Design the floor and rear wall, in one piece, of a washing robot's watertight body. Datum: on the glass, midway between the axles; x right, y forward, z up.

The floor's underside is at z 30 and ends at y 305 under the front wall. The rear wall's outside is at y -325 and ends at z 157.5 under the deck. Side walls, outside at x ±138, join it watertight.

Rear wall (x, z): switch 22 × 30 at (-82, 134); meter 58 × 28 at (93, 138); M12 gland at (-36, 120); M6 threads at ±110, 81 and 108, for later equipment; M4 threads at (±26, 143).

Floor (x, y): M4 threads, closed below, at ±91, -187 and -249; M5 studs at (±68, 4) for a 4 kg battery.

Crews tip the robot back 40° on the rear ends of its tracks, rounded to 150 mm diameter about an axle at y -245, z 75; the body mustn't touch. Wet use, 200 a year.

Floor and wall in one sheet leave no seam between them to leak. I use 2.5 mm 5052, which bends and welds well. It is laser-cut and powder-coated once the body is welded.

The tipping decides the rear corner. A square corner would lie √(80² + 45²) = 92 mm from the axle, outside the track's 75 mm, and touch the glass at about 25°. I cut it off with a 30 × 30 mm slope, which takes just two bends of 45°. The lower edge is then 67 mm from the axle and never touches. The upper one touches only at about 57°.

The sheet is too thin for threads, so they come from pressed-in hardware. That sets the holes: 8.7 mm for M6 nuts, 5.4 for M4 nuts, 7.1 for blind standoffs and 5 for the studs. The gland gets 12.3 mm. Switch and meter have plain rectangular openings, into which they snap.

The part in CadQuery (millimetres):

```python
"""Hull."""

import math
import cadquery as cq

SIDES = (-1, 1)
WALL = 2.5
CLINCH = {3: (4.2, 6.3, 1.5), 4: (5.4, 7.9, 2), 5: (6.4, 8.7, 2), 6: (8.7, 11, 4)}  # hole, body, height
STANDOFF_HOLE = {3: 4.2, 4: 7.1}
BODY_X, REAR_Y, DECK_Z, DECK_FRONT, NOSE = 138, -325, 160, 265, 40
FLOOR_Z, HEEL = 30, 30  # the floor and its chamfer under the rear wall
FRONT_Y = DECK_FRONT + NOSE
ARM_SCREW_X, ARM_SCREW_Z = 110, (81, 108)  # the same on both end walls
ARM_SCREWS = [(s * ARM_SCREW_X, z) for s in SIDES for z in ARM_SCREW_Z]
ROCKER = (-82, 134)
ROCKER_CUT = (22, 30)
METER = (93, 138)
METER_CUT = (58, 28)
REAR_GLAND, REAR_SENSOR_Z = (-36, 120), 134  # the gland's place, and the height of a sensor's shelf, whose bracket the M4 threads hold
GLAND_D = 12
BATTERY_Y = 4
STUD_X = 68
TRAY_Y = -185
TRAY_SCREWS = [(s * 91, y) for s in SIDES for y in (-2, -64)]
BRACKET_HOLE_X = 26
BRACKET_HOLE_Z = 9

# The sheet's section: its outer line, and its inner line one wall further in
shift = WALL * math.tan(math.radians(22.5))
outer = [(REAR_Y, DECK_Z - WALL), (REAR_Y, FLOOR_Z + HEEL), (REAR_Y + HEEL, FLOOR_Z), (FRONT_Y, FLOOR_Z)]
inner = [
    (REAR_Y + WALL, DECK_Z - WALL),
    (REAR_Y + WALL, FLOOR_Z + HEEL + shift),
    (REAR_Y + HEEL + shift, FLOOR_Z + WALL),
    (FRONT_Y, FLOOR_Z + WALL),
]
hull = cq.Workplane("YZ").polyline(outer + inner[::-1]).close().extrude(BODY_X, both=True)

# Bends, with an inside radius of one wall
for corners, radius in ((outer[1:3], 2 * WALL), (inner[1:3], WALL)):
    for y, z in corners:
        hull = hull.edges(cq.selectors.NearestToPointSelector((0, y, z))).fillet(radius)

# Rear wall, with x and z as its coordinates
rear = cq.Workplane("XZ", origin=(0, REAR_Y, 0))
hull = (
    hull.copyWorkplane(rear)
    .pushPoints([ROCKER]).rect(*ROCKER_CUT).cutBlind(-WALL)
    .pushPoints([METER]).rect(*METER_CUT).cutBlind(-WALL)
    .pushPoints(ARM_SCREWS).circle(CLINCH[6][0] / 2).cutBlind(-WALL)
    .pushPoints([(s * BRACKET_HOLE_X, REAR_SENSOR_Z + BRACKET_HOLE_Z) for s in SIDES])
    .circle(CLINCH[4][0] / 2).cutBlind(-WALL)
    .pushPoints([REAR_GLAND]).circle((GLAND_D + 0.3) / 2).cutBlind(-WALL)
)

# Floor
floor = cq.Workplane("XY", origin=(0, 0, FLOOR_Z))
hull = (
    hull.copyWorkplane(floor)
    .pushPoints([(x, TRAY_Y + y) for x, y in TRAY_SCREWS]).circle(STANDOFF_HOLE[4] / 2).cutBlind(WALL)
    .pushPoints([(s * STUD_X, BATTERY_Y) for s in SIDES]).circle(5 / 2).cutBlind(WALL)
)

result = hull
```
